When somebody pushes the wrapper's front hoop, a lever swings inward onto a safety switch. We need the piece that ends that swing before the switch bottoms, and that also holds the lever's return spring.

Measure from the lever's hinge axis, back along the lever and inward from it. The stopping face lies 30 mm inward, parallel to the lever at rest, whose edge is then 8 mm away. The lever is 96 mm long, 10 mm thick, and centred 15 mm above a flat steel flange that you mount on. The switch's housing ends 63 mm back and the flange 104 mm back; behind your face it offers 39 mm.

The spring is 8 mm across, 39 mm long free and 28 mm fitted. It pushes with 8 N at 81 mm back, at the lever's height. Its preload must be adjustable after assembly. Expect knocks, dust and 600 a year.

The piece has two jobs, a hard face and a spring pocket, and one drilled block does both. I saw it from 30 mm square S235 bar, 30 mm long, weld it to the flange and zinc plate it with the bracket. Centred on the spring at 81 mm, it covers 66 to 96 mm back. That clears the switch by 3 mm and catches the lever at its tip, where the force is lowest.

One 8.5 mm hole runs through, 15 mm up. It is the tapping size for M10, and it also guides the 8 mm spring with 0.25 mm all round. From the back it is threaded for 16 mm. A set screw 10 mm long then sits flush, with its tip 20 mm behind the face; with the 8 mm gap that gives the spring its 28 mm. The other 6 mm of thread let the screw go deeper for more preload. The spring's 8 N won't keep the screw from turning under knocks, and each turn back would lose 1.1 N of preload. So I have it set with low-strength threadlocker, the grade for adjusting screws, which still lets a hex key turn it. Each new setting needs a fresh drop.

The model, in build123d:

```python
"""Bumper stop. Ends the lever's swing before the switch bottoms, and guides the spring.

The origin is on the flange, at the middle of the stopping face's foot: 81 back and 30 inward from the hinge axis.
x runs along the lever at rest, y toward it, z up from the flange.
"""

import math
from build123d import *

def sin(angle):
    return math.sin(math.radians(angle))


def tan(angle):
    return math.tan(math.radians(angle))


SWITCH_BODY = (30, 62)
BUMPER_STOP_W = 30
PRELOAD_SCREW_L = 10
CUT = Mode.SUBTRACT
ACROSS = {"x": Plane.YZ, "y": Plane.XZ, "z": Plane.XY}  # the sketch plane square to each axis
X, Y, Z = Vector(1, 0, 0), Vector(0, 1, 0), Vector(0, 0, 1)
ALONG = {"x": X, "y": Y, "z": Z}


def outline(*corners):
    """A face through corners (u, v) or (u, v, radius)."""
    ends = []
    for before, corner, after in zip(corners[-1:] + corners, corners, corners[1:] + corners[:1]):
        at = Vector(corner[:2])
        a, b = ((Vector(p[:2]) - at).normalized() for p in (before, after))
        if len(corner) > 2 and corner[2]:
            half, radius = a.get_angle(b) / 2, corner[2]
            ends.append((at + a * (radius / tan(half)), at + (a + b).normalized() * (radius / sin(half) - radius), at + b * (radius / tan(half))))
        else:
            ends.append((at,))
    arcs = [Edge.make_three_point_arc(*e) for e in ends if len(e) == 3]
    lines = [Edge.make_line(a[-1], b[0]) for a, b in zip(ends, ends[1:] + ends[:1]) if (a[-1] - b[0]).length > 1e-6]
    face = Face(Wire(arcs + lines))
    return face if face.normal_at().Z > 0 else -face


def rectangle(us, vs, radius=0):
    return outline((us[0], vs[0], radius), (us[1], vs[0], radius), (us[1], vs[1], radius), (us[0], vs[1], radius))


def about(middle, width):
    return middle - width / 2, middle + width / 2


def prism(axis, face, span, mode=Mode.ADD):
    """Extrudes a face along an axis, over a span. Its (u, v) are the other two coordinates in the order x, y, z."""
    extrude((ACROSS[axis].location * face).translate(ALONG[axis] * span[0]), span[1] - span[0], dir=ALONG[axis], mode=mode)


def block(xs, ys, zs, mode=Mode.ADD):
    prism("z", rectangle(xs, ys), zs, mode)


def rounds(axis, centres, d, span, mode=Mode.ADD):
    """Cylinders along an axis."""
    middle = ALONG[axis] * (sum(span) / 2)
    with Locations(*[Plane(ACROSS[axis].from_local_coords(c) + middle, z_dir=ALONG[axis]) for c in centres]):
        Cylinder(d / 2, abs(span[1] - span[0]), mode=mode)


def holes(axis, centres, d, span=(-3000, 3000)):
    rounds(axis, centres, d, span, CUT)


TAP_DRILL = {3: 2.5, 4: 3.3, 5: 4.2, 6: 5, 8: 6.8, 10: 8.5, 12: 10.2}
PLUNGER_Z = SWITCH_BODY[0] / 2

with BuildPart() as part:
    block(about(0, BUMPER_STOP_W), (-BUMPER_STOP_W, 0), (0, BUMPER_STOP_W))
    holes("y", [(0, PLUNGER_Z)], TAP_DRILL[10])
    holes("y", [(0, PLUNGER_Z)], 10, (-BUMPER_STOP_W, PRELOAD_SCREW_L + 6 - BUMPER_STOP_W))  # M10; the screw is set with low-strength threadlocker

result = part.part
```
